The neck of a robot's MIG torch carries current, gas and wire from the wire drive to the tip. Datum: its rear end, pointing forward.

- Rear: brazed into a brass plug with a 14.1 mm bore.
- Front: 157 mm ahead and 16 mm below the datum, pointing 24° down. A brass diffuser with a 7.9 mm spigot is brazed in.
- A steel wire guide, 4 mm thick, runs through it; shielding gas flows round the guide at 20 l/min.
- A rigid insulating sleeve slides on from the front after brazing. Its 19.1 mm bore is 55.5 mm long and ends up on the straight rear part.
- A silicone hose with a 14 mm bore, 19 mm outside, covers the neck. It goes on after the sleeve and is pushed in under it.
- 300 A, close to the arc. 3,000 a year and spares.

Copper tube does all three jobs in one piece. With 14 mm outside and a 3 mm wall it has 104 mm² of metal, so 300 A is 2.9 A/mm² and heats the neck by only about 2.4 W. The 8 mm bore leaves 38 mm² round the wire guide, where the gas moves at about 9 m/s.

The bend's radius follows from the rigid sleeve. Sliding over a sharp 24° corner, its 55.5 mm bore would need 5.9 mm of play, and it has 5.1 mm. With a centre-line radius of 130 mm it needs about 3 mm and passes. So wide a bend also keeps the tube round and lets the wire run with little friction.

A straight length of 93 mm comes first, to seat the sleeve and the plug. After the bend, 12 mm of straight tube hold the diffuser in line.

The part in build123d (millimetres):

```python
"""Torch neck. x points forward and z up; the neck's rear end lies at x = 4, not at the origin."""

from build123d import *

SIDES = {"+X": (1, 0, 0), "-X": (-1, 0, 0), "+Y": (0, 1, 0), "-Y": (0, -1, 0), "+Z": (0, 0, 1), "-Z": (0, 0, -1)}
ORIGIN = (0, 0, 0)


def way(side):
    return Vector(SIDES[side] if isinstance(side, str) else side).normalized()


def facing(up, at=ORIGIN, x=None):
    """The plane at a point that looks along a side or a vector."""
    z = way(up)
    x = way(x or ("+Y" if abs(z.X) > 0.9 else "+X"))
    return Plane(at, x_dir=x - z * x.dot(z), z_dir=z)


def stand(up, at=ORIGIN, x=None):
    """The place of a piece whose own z points along up."""
    return facing(up, at, x).location


def point(frame, *at):
    return tuple((frame * Pos(*at)).position)


ALONG_X = stand("+X")
NECK_D = 14
NECK_WALL = 3
NECK_START = 4
NECK_STRAIGHT = 93
NECK_RADIUS = 130
NECK_BEND = 24
NECK_TAIL = 12
NECK_END = Pos(NECK_START + NECK_STRAIGHT, 0, -NECK_RADIUS) * Rot(0, NECK_BEND, 0) * Pos(NECK_TAIL, 0, NECK_RADIUS) * ALONG_X
start = NECK_START
bore = NECK_D - 2 * NECK_WALL
outside = NECK_D

with BuildPart() as neck:
    with BuildLine():
        straight = Line((start, 0, 0), (NECK_START + NECK_STRAIGHT, 0, 0))
        bend = TangentArc(straight @ 1, point(NECK_END, 0, 0, -NECK_TAIL), tangent=(1, 0, 0))
        Line(bend @ 1, point(NECK_END, ORIGIN))
    with BuildSketch(Plane.YZ.offset(start)):
        Circle(outside / 2)
        Circle(bore / 2, mode=Mode.SUBTRACT)
    sweep()

result = neck.part
```
